This deck carries a tractor's steered drive unit in a slewing ring hung beneath it. Datum: steering axis; x forward, y left; z 0 at the tops of the two bearers it rests on.

- Bearers: M10 at x -192, -60 and 75, y ±194.
- Ring: 295 mm outside, top face at z 2, twelve M10 on 270 mm. Its inner ring, up to 227 mm across, turns.
- Steering stops: one to each side on the deck's top, under the ring screws at 90° and 120° from straight ahead.
- Steering motor at x -135.9, y -139.8: 70 mm pilot, four M8 on a 70 mm square. Encoder at x -132.8, y 136.6: 60 mm pilot, four M5 on a 62 mm square. Both mesh with a gear on the axis.
- Battery lug: two M10, x -190, y ±35. Cable bushes: 36 mm, x -186, y ±78.
- Room: walls at y ±209, battery at x -218, nose at x 187 with 45° corners, which meet the walls at x 102.
- Loads: 3 kN up through the ring; 1,920 N along the floor, 355 mm below.
- Wet floors. 60 a year.

Two gears mesh with one on the steering axis, so the ring's seat and both pilots must agree in position. They are machined in one set-up in a loose plate, which is bolted in only after the frame is welded.

The blank is laser-cut from 15 mm S235. A 295.2 mm recess, 2 mm deep from below, centres the ring and leaves 13 mm above it. The wheel's 3 kN pushes the ring up into this seat, so the ring's screws do not carry it; the six bearer screws do, at 0.5 kN each on average. The pull's moment is 1,920 × 0.355 = 682 N m, which loads the worst ring screw with 4 × 682 / (12 × 0.27) = 840 N, little for an M10.

The 15 mm also gives the M8 and M10 threads more than one diameter of engagement. The 244 mm opening clears the turning inner ring by 8.5 mm all round. The front corners are cut off to follow the nose. Paint covers all but the machined seats.

The part in CadQuery (millimetres):

```python
"""Drive deck.

The origin is on the steering axis in the deck's top face, 15 above the brief's z 0.
The constants count x from the rear axle and heights from the floor.
"""

import math
import cadquery as cq

PLATE = 6
CLEAR = {3: 3.4, 4: 4.5, 5: 5.5, 6: 6.6, 8: 9, 10: 11, 12: 13.5}
HALF = 215  # over the side walls
INNER = HALF - PLATE
WALL_FRONT = 1115
NOSE_X = 1208
NOSE_HALF = HALF - (NOSE_X - WALL_FRONT)
BULKHEAD_X = 796
DUCT_Y = 78
DECK_WAY = (824, 36)
BEARER = (30, 15)
BEARER_Y = INNER - BEARER[0] / 2
DECK_BOLTS = [(x, s * BEARER_Y) for s in (1, -1) for x in (818, 950, 1085)]
STEER_X = 1010
STEER_M, RING_TEETH, PINION_TEETH, PICKUP_TEETH = 3, 110, 20, 17
PINION_ANGLE = 41 * 360 / RING_TEETH  # the encoder to the left, the motor to the right
CASE_TOP = 300
RING_Z, RING = CASE_TOP + 22, (160, 295, 35)
RING_PCD = (184, 270)
RING_BOLTS = 12
DECK_TOP, DECK_T, DECK_HOLE = 370, 15, 244
SERVO_PITCH, SERVO_PILOT, PICKUP_PITCH, PICKUP_PILOT = 70, 70, 62, 60
BATTERY_BOLTS = [(820, y) for y in (-35, 35)]


def sin(angle):
    return math.sin(math.radians(angle))


def cos(angle):
    return math.cos(math.radians(angle))


def polar(r, angle):
    return (r * cos(angle), r * sin(angle))


def circle_of(pcd, count, start=0):
    return [polar(pcd / 2, start + k * 360 / count) for k in range(count)]


def corners(across, up, at=(0, 0)):
    return sorted({(at[0] + a * across / 2, at[1] + b * up / 2) for a in (-1, 1) for b in (-1, 1)})


def mirrored(points):
    """An outline that is symmetric about its first axis, from one half."""
    return [*points, *[(a, -b) for a, b in reversed(points)]]


DECK_OUTLINE = mirrored([(BULKHEAD_X - STEER_X, INNER - 2), (WALL_FRONT - STEER_X - 12, INNER - 2), (NOSE_X - STEER_X - 24, NOSE_HALF)])
SERVO_AT = polar(STEER_M * (RING_TEETH + PINION_TEETH) / 2, -PINION_ANGLE)
PICKUP_AT = polar(STEER_M * (RING_TEETH + PICKUP_TEETH) / 2, PINION_ANGLE)
SIDES = (1, -1)

deck = (
    cq.Workplane("XY")
    .polyline(DECK_OUTLINE)
    .close()
    .extrude(-DECK_T)
    .faces("<Z")
    .workplane(origin=(0, 0, 0))
    .circle(RING[1] / 2 + 0.1)
    .cutBlind(-(RING_Z + RING[2] - DECK_TOP + DECK_T))  # seat of the slewing ring
)

for places, d in (
    ([(0, 0)], DECK_HOLE),
    ([SERVO_AT], SERVO_PILOT),
    ([PICKUP_AT], PICKUP_PILOT),
    ([(DECK_WAY[0] - STEER_X, s * DUCT_Y) for s in SIDES], DECK_WAY[1]),
    (circle_of(RING_PCD[1], RING_BOLTS), CLEAR[10]),
    (corners(SERVO_PITCH, SERVO_PITCH, SERVO_AT), 8),
    (corners(PICKUP_PITCH, PICKUP_PITCH, PICKUP_AT), 5),
    ([(x - STEER_X, y) for x, y in BATTERY_BOLTS], 10),
    ([(x - STEER_X, y) for x, y in DECK_BOLTS], CLEAR[10]),
):
    deck = deck.faces(">Z").workplane(origin=(0, 0, 0)).pushPoints(places).hole(d)

result = deck
```
